Inside a transformer coil, an earthed copper foil surrounds the mains winding. Please design the insulation between that foil and the two low-voltage windings wound over it, which together carry up to 52 V.

Measured from the middle of the core's leg, the foil's outside lies 23.7 mm to each side, 28.7 mm in front and 27.7 mm behind, with corners of 9.7 mm radius. It fills the full 38.6 mm between the bobbin's flanges, so its bare edges lie right in the corners. The windings above it need 37 mm of that length and are 3.3 mm thick, the film between them included. No more than 0.4 mm of thickness is free for your part. It is varnished with the coil and must stand 130 °C. One goes in each coil, 20,000 a year.

The voltage is low, so the risk is not puncture but a wire slipping down beside the insulation and touching the foil's edge. A strip cut to the flange spacing would leave just that gap.

I therefore wind on polyester film that is wider than the chamber and turn its edges up along both flanges. The edges are fringed, so that they can fan out round the corners.

The layers add up to 0.2 mm, half of the free thickness. The upturned edges are 0.2 mm thick as well and leave 38.2 mm for windings that need 37 mm. They rise 3.3 mm above the film's floor, level with the top of the outer winding, so both windings lie in a closed trough. Winding the film on needs no tool of its own, and the varnish bonds it to its neighbours.

The part in build123d (millimetres):

```python
"""Screen wrap. Polyester film whose fringed edges stand up along the flanges, round the ends of the secondaries."""

from itertools import accumulate, pairwise
from build123d import *

UNIT = 14
STACK = 36
BOBBIN_Z = 20.7
BOBBIN_FLANGE = 1.4
TUBE = 1.6
RIM = 13.6
SWELL = 0.1
CHAMBER_Z = BOBBIN_Z - BOBBIN_FLANGE
LAYERS = {"Inner primary": 5.4, "Outer primary": 2.2, "Primary wrap": 0.4, "Screen": 0.1, "Screen wrap": 0.2,
          "Inner secondary": 1.6, "Secondary wrap": 0.1, "Outer secondary": 1.6, "Shroud": 0.2}
BUILD = dict(zip(LAYERS, pairwise(accumulate(LAYERS.values(), initial=TUBE))))
SECONDARY_Z = CHAMBER_Z - LAYERS["Screen wrap"]


def round_leg(build):
    """The outline of what is wound round the centre leg to that build."""
    with BuildSketch() as sketch, Locations((0, -SWELL * build / 2)):
        RectangleRounded(2 * (UNIT + build), STACK + (2 + SWELL) * build, build)
    return sketch.sketch


def winding(inner, outer, height=2 * CHAMBER_Z):
    with BuildPart() as coil:
        with BuildSketch():
            add(round_leg(outer))
            add(round_leg(inner), mode=Mode.SUBTRACT)
        extrude(amount=height / 2, both=True)
    return coil.part


film = winding(BUILD["Screen wrap"][0], BUILD["Shroud"][0])
room = winding(BUILD["Screen wrap"][1], RIM, 2 * SECONDARY_Z)
with BuildPart() as wrap:
    add(film)
    add(room, mode=Mode.SUBTRACT)

result = wrap.part
```
